A satellite's solar array hangs on an arm with two parallel tubes, and each tube ends in a hinge lug at both ends, so four are made a year. The tube is 60 mm across with a 56 mm bore, and stops 60 mm short of the hinge axis. The lug turns on a 10 mm shaft, which a 4 mm cross pin, 30 mm long, must lock to it. It runs beside the hinge's cheek with a 0.5 mm gap. A 6 mm stop dowel stands parallel to the axis, 29 mm from it along the arm and 19 mm off the arm's centre line. The motor stalls at 30 N m. At launch a lug may carry 3.3 kN along the satellite and, at the same time, 1.1 kN along its hinge axis.

Tube and lug share a centre line, so I turn the part from 60 mm bar of 6061-T6 and mill the front to a tongue of 15 by 32 mm. Half of that width is 16 mm, which brings the tongue's edge against the stop dowel when the arm is open. The motor then presses there with 30/0.029 = 1.0 kN.

The shaft lies 52 mm out from the tongue's root. At launch 3.3 kN bends it to 67 MPa across its width, and 1.1 kN to 48 MPa across its thickness. Together that is 115 MPa at one corner, well below the alloy's yield of about 275.

The shaft's 10 mm hole is crossed by a 4 mm hole through the middle of the tongue. The cross pin lies inside its 32 mm width. Behind an 8 mm collar, a 55.6 mm spigot goes 40 mm into the tube, with 0.2 mm all round for adhesive.

The part in FreeCAD (millimetres):

```python
"""Rail end."""

import FreeCAD as App
import Part
from FreeCAD import Vector

X, Y, Z = Vector(1, 0, 0), Vector(0, 1, 0), Vector(0, 0, 1)
TUBE_BOND = 0.4  # room for the adhesive, on diameter, in a tube's bore as drawn, which strays by 0.2; glass beads in the adhesive centre the spigot
LEAF_T = 15
LUG_R = 16
PIN_D = 10
CROSS_PIN_D = 4
RAIL_D = 60
RAIL_WALL = 2
RAIL_END = 60
SPIGOT_L = 40


def bore(shape, origin, z, d, depth):
    """A hole that goes down from the origin, against the direction z."""
    return shape.cut(Part.makeCylinder(d / 2, depth, origin, -z))


def turned(*profile):
    """Revolves a half section of (radius, height) corners about Z."""
    points = [Vector(r, 0, h) for r, h in profile]
    section = Part.Face(Part.makePolygon(points + points[:1]))
    return section.revolve(Vector(0, 0, 0), Z, 360)


def cross_pin_hole(shape, z, reach):
    return bore(shape, Vector(0, reach, z), Y, CROSS_PIN_D, 2 * reach)


def tongue_blank(d, wall, reach, tip):
    spigot = d / 2 - wall - TUBE_BOND / 2
    return [(0, tip), (d / 2, tip), (d / 2, -reach), (spigot, -reach), (spigot, 1 - reach - SPIGOT_L), (spigot - 1, -reach - SPIGOT_L), (0, -reach - SPIGOT_L)]


def tongue_end(d, wall, reach, tongue, width, tip, hole):
    """A tube's end fitting about its pin, which lies along X: a tongue up to z = tip, a collar, and a spigot for the tube that ends at z = -reach."""
    collar = 8 - reach
    blank = turned(*tongue_blank(d, wall, reach, tip))
    waste = Part.makeCylinder(d, tip - collar, Vector(0, 0, collar))
    waste = waste.cut(Part.makeBox(tongue, width, tip - collar, Vector(-tongue / 2, -width / 2, collar)))
    return bore(blank.cut(waste), Vector(d, 0, 0), X, hole, 2 * d)


part = tongue_end(RAIL_D, RAIL_WALL, RAIL_END, LEAF_T, 2 * LUG_R, LUG_R, PIN_D)
part = cross_pin_hole(part, 0, LUG_R)

result = part.removeSplitter()
Part.show(result)
```
